- 600 a year, two to a machine, for a cloth roll stand in a sewing room.
- Each arm carries one end of a horizontal bar that the cloth runs under, and holds it out from an upright post.
- Datum: the bar's axis. A socket for the bar is held flat against the arm's inner face by one M6 screw on this axis.
- The post is 40 mm square, with its centre 203 mm away horizontally. The arm lies against its outer side face and is held by two M6 bolts, at 193 and 213 mm, level with the datum.
- Load: an operator leaning on the bar, plus half its weight, puts 140 N downward on each arm. As the bar bends, its socket also twists the arm with about 25 N m.
- The screw heads on the outer face need flat seats.

All three fixings lie on one level line and both neighbours seat on the same face, so a flat strip does the job without a bend. I laser cut it from 5 mm S355 and set it on edge, 25 mm high, so that the load bends it the stiff way.

Bending is worst at the first post bolt. There 140 N x 193 mm gives 27 N m, and with the 6.6 mm hole taken out about 510 mm³ remains. That makes 53 MPa, under a sixth of yield. The twist is worse, and decides the steel: 25 N m over 182 mm³ makes 137 MPa of shear. S235 yields at 136 MPa, so an arm of it would have no reserve, and might stay twisted after someone leans on the bar. S355 yields at 205 MPa in shear, 1.5 times the load's stress. A thicker strip would be stiffer and draw more twist from the bar. The twist is still to be tested.

The strip runs 14 mm past the bar's axis and 12 mm past the last bolt, which gives the holes enough edge. The ends are rounded to 8 mm, because people brush past them. The arm has no left or right hand, so one drawing serves both posts.

The model, in OpenSCAD:

```openscad
// Guide arm, laid flat: x runs from the bar's axis to the post, y is up in use, and z = 0 is the inner face.

$fn = 96;

PLATE = 5;  // S355, since the bar's twist would bring S235 to its yield
CLEAR = 6.6;  // M6
POST_Y = 945;
GUIDE_Y = 742;
ARM_W = 25;
ARM_BOLT = 10;
SIDES = [-1, 1];

reach = POST_Y - GUIDE_Y;
eps = 0.01;

// Holes through the plate, along z.
module holes(points, d, depth) {
    for (p = points)
        translate([p[0], p[1], -eps])
            cylinder(d = d, h = depth + 2 * eps);
}

module slab(w, h, r, thickness, about = [0, 0]) {
    translate(about)
        linear_extrude(thickness)
            offset(r = r)
                square([w - 2 * r, h - 2 * r], center = true);
}

difference() {
    slab(reach + 36, ARM_W, 8, PLATE, about = [(reach + 8) / 2, 0]);
    holes([[0, 0], for (s = SIDES) [reach + s * ARM_BOLT, 0]], CLEAR, PLATE);
}
```
